This is the core of a brush roller on a pool robot. A soft brush sleeve and two collars slide over it; they have a bore of 48.2 mm and four inner keys, 2.3 mm wide, that reach in to a radius of 22.1 mm. End pieces with journals plug 24 mm into it with spigots of 40.7 mm, which have four slots 6.9 mm wide, and their shoulders stand 324 mm apart. It carries up to 5 N m from end to end, and 100 N in the middle if the full robot is set down on a stone, with bearings 390 mm apart. It floods with pool water. 40,000 are needed a year.

The section is the same all along, and sleeves must slide on from either end, so there can be no draft. An extruded PVC profile sawn to 324 mm gives that cheaply, and pool water doesn't harm it.

The outside is 48 mm, for 0.2 mm of play in the brush, with a wall of 3.5 mm. Four grooves, 2.6 mm wide and 2.2 mm deep, take the keys. They would leave only 1.3 mm of wall, so a rib runs inside behind each one and brings it back to 3.1 mm. The same ribs fit the slots of the end pieces, so torque passes without glue or screws. At 5 N m each of the four ribs carries about 64 N.

Bending is mild: 100 N in the middle of 390 mm gives 9.8 N m, and about 2 MPa in the tube.

The part in FreeCAD (millimetres):

```python
"""Roller tube."""

import FreeCAD as App
import Part
from FreeCAD import Vector

TUBE_D, TUBE_WALL, TUBE_HALF, KEYS = 48, 3.5, 162, 4

AXIS = Vector(0, 0, 1)
BASE = Vector(0, 0, -TUBE_HALF)
LENGTH = 2 * TUBE_HALF


def polar(shape):
    return [shape.rotated(Vector(0, 0, 0), AXIS, i * 360 / KEYS) for i in range(KEYS)]


outer = Part.makeCylinder(TUBE_D / 2, LENGTH, BASE)
bore = Part.makeCylinder(TUBE_D / 2 - TUBE_WALL, LENGTH, BASE)

rib_r = TUBE_D / 2 - TUBE_WALL - 0.5
rib_points = [(-1.3, -2.6), (1.3, -3.4), (1.3, 3.4), (-1.3, 2.6), (-1.3, -2.6)]
rib_wire = Part.makePolygon([Vector(rib_r + x, y, -TUBE_HALF) for x, y in rib_points])
rib = Part.Face(rib_wire).extrude(Vector(0, 0, LENGTH))

groove = Part.makeBox(4.4, 2.6, LENGTH, Vector(TUBE_D / 2 - 2.2, -1.3, -TUBE_HALF))

# Its grooves key the brushes, and the ribs behind them the roller ends
tube = outer.cut(bore).multiFuse(polar(rib)).removeSplitter()
tube = tube.cut(polar(groove)).removeSplitter()

result = tube
Part.show(result)
```
